- Job: turned by hand, it pushes a hardened pusher into a clamping plate and holds it there with the key removed.
- Datum: the plate's front face, depths measured inward.
- Plate: counterbore 18.5 mm in diameter and 17.5 deep, then an M16 x 2 thread to 39 deep.
- Pusher: its flat end, 8.7 mm in diameter, waits at 30 deep and must be driven 7.5 mm. The counterbore's floor must then stop the screw.
- Released, nothing may stand out of the front face.
- Key: 8 mm hexagon, up to 30 Nm; thrust about 20.5 kN.
- Coolant and chips outside, MoS2 grease on the thread.
- 1,500 a year.

The depths set the lengths. The screw is 30 mm long, so its tip touches the pusher when the head is flush. The head is 10 mm long, which leaves exactly 7.5 mm before it seats in the 17.5 mm counterbore.

I turn it from 42CrMo4, broach the socket, then harden and blacken it. The 18 mm head has 0.25 mm of clearance all round.

The hexagon is 8.1 mm across flats and 8 mm deep. An 8.2 mm pilot goes 2 mm deeper to take the broach's chips. Its point reaches into the 13 mm neck, which relieves the thread. While clamping, that hollow section carries only torque: 16 x 30,000 x 13 / (π x (13^4 - 8.2^4)) = 83 MPa.

The thrust passes from the thread straight to the tip. A 1.5 mm chamfer leaves a 13 mm flat there, wider than the pusher's end, which sees 20,500 / 59 = 345 MPa.

The model, in build123d:

```python
"""Actuating screw. The head's face is on z = 0, the tip points down."""

from math import radians, tan
from build123d import *

HEAD_D = 18
HEAD_EDGE = 0.5
SOCKET_AF = 8.1
SCREW_D = 16
SCREW_L = 30
HEAD_L = 10
NECK_D, NECK_L, SCREW_TIP = 13, 3, 1.5
SOCKET_DEPTH, PILOT_D, PILOT_DEPTH, SOCKET_MOUTH = 8, 8.2, 10, 9.6
UP, DOWN = (Align.CENTER, Align.CENTER, Align.MIN), (Align.CENTER, Align.CENTER, Align.MAX)


def drilled(d, depth, angle=140):
    """A blind hole with its drill point, down from the origin."""
    with BuildPart() as hole:
        with BuildSketch(Plane.XZ):
            Polygon((0, 0), (0, -depth - d / 2 / tan(radians(angle / 2))), (d / 2, -depth), (d / 2, 0), align=None)
        revolve(axis=Axis.Z)
    return hole.part


with BuildPart() as screw:
    Cylinder(HEAD_D / 2, HEAD_L, align=DOWN)
    chamfer(screw.edges().sort_by(Axis.Z)[-1], HEAD_EDGE)
    Cylinder(NECK_D / 2, SCREW_L, align=DOWN)
    with Locations((0, 0, -SCREW_L)):
        Cylinder(SCREW_D / 2, SCREW_L - HEAD_L - NECK_L, align=UP)
    chamfer(screw.edges().sort_by(Axis.Z)[0], SCREW_TIP)
    add(drilled(PILOT_D, PILOT_DEPTH), mode=Mode.SUBTRACT)
    CounterSinkHole(PILOT_D / 2, SOCKET_MOUTH / 2, SOCKET_DEPTH, 90)
    with BuildSketch():
        RegularPolygon(SOCKET_AF / 2, 6, major_radius=False)
    extrude(amount=-SOCKET_DEPTH, mode=Mode.SUBTRACT)

result = screw.part
```
